Operators must see through a window whether a disconnector is closed, open or earthed. Design the rotating pointer. It also turns an auxiliary switch.

Datum: the front face of a 5 mm steel plate, plus toward the operator.
- The plate has a 7 mm bore for it; the space behind is free.
- A toothed sector, 3 mm thick, sits from 0.5 to 3.5. Its hub is 20 mm across, with a bore 9 mm round and flats 7 mm apart, and it must not slip.
- The switch's rotor lies from 3.5 to 39.5. Its bore is 15.1 mm with flats 12.1 mm apart.
- The window is 25 mm across, and the cover's back is at 63.

The sector's flats and the rotor's are horizontal when the disconnector is open. The pointer turns 55° anticlockwise to closed and 55° clockwise to earthed. Closed must read as upright. Torque is slight. 900 a year.

Spindle and pointer are one turned piece of 6061 aluminium, so the indication can't slip against the switch that it works.

From the rear: a 6.95 mm journal runs in the plate. A 9.03 mm seat with 7 mm flats takes the sector as a light press fit. A 15.03 mm length with 12 mm flats drives the rotor. An 18 mm neck follows, so the rotor is held between sector and neck.

The front disc is 30 mm across, wider than the 25 mm window, so its rim stays hidden up to about 34° off square. From further aside the rim shows, but the pointer still crosses the window. Its face ends at 60, 3 mm behind the cover.

A groove 5 mm wide and 1 mm deep crosses the face as the pointer. It is milled 35° above horizontal in the open position. A turn of 55° makes it upright for closed; earthed, it lies 20° below horizontal. The disc is painted white, and the groove is filled with black paint over its full 5 mm width before the part is fitted. If the groove were white too, only its shadow would show the pointer, which is too little to tell earthed from closed safely.

The model, in OpenSCAD:

```openscad
// Switch flag, in the open position. z points to the operator;
// the plate's front face, the brief's datum, is on z = 165.

$fn = 96;

eps = 0.01;

TIGHT = 0.03;  // what a shaft has over its reamed hole
RUN = 0.05;    // what a shaft has under its reamed hole
SWITCH_STEP = 55;
FRONT_Z = 160;
FLAG_Z = 222;
MIDDLE_HUB = [15, 12];  // diameter, across flats
SMALL_HUB = [9, 7];
SECTOR_Z = 165.5;
AUX_Z = SECTOR_Z + 3;
FLAG_PIVOT = 7;
lead = 0.5;  // chamfer at both ends of the shaft

// Revolves a half section of [diameter, z] about z.
module turn(points)
    rotate_extrude()
        polygon([for (p = points) [p[0] / 2, p[1]]]);

// A shaft's step with two flats: the sector is pressed on the small one, the rotor slides on the large one.
module seat(hub, start, end)
    translate([0, 0, start])
        linear_extrude(end - start)
            intersection() {
                circle(d = hub[0] + TIGHT);
                square([40, hub[1]], center = true);
            }

module pivot(d, start, end)
    turn([[0, start], [d - 2 * lead, start], [d, start + lead], [d, end], [0, end]]);

module flag(start, end)
    difference() {
        turn([
            [0, start], [18, start], [18, FLAG_Z], [30, FLAG_Z],
            [30, end - lead], [30 - 2 * lead, end], [0, end]
        ]);
        // the pointer, filled with black paint: upright when closed
        translate([0, 0, FLAG_Z + 2])
            rotate(90 - SWITCH_STEP)
                translate([-16, -2.5, 0])
                    cube([32, 5, end - FLAG_Z - 2 + eps]);
    }

module switch_flag()
    union() {
        // each step runs a little into the larger one above it
        pivot(FLAG_PIVOT - RUN, FRONT_Z - 1, SECTOR_Z - 0.3 + eps);
        seat(SMALL_HUB, SECTOR_Z - 0.3, AUX_Z + eps);
        seat(MIDDLE_HUB, AUX_Z, AUX_Z + 36 + eps);
        flag(AUX_Z + 36, FLAG_Z + 3);
    }

switch_flag();
```
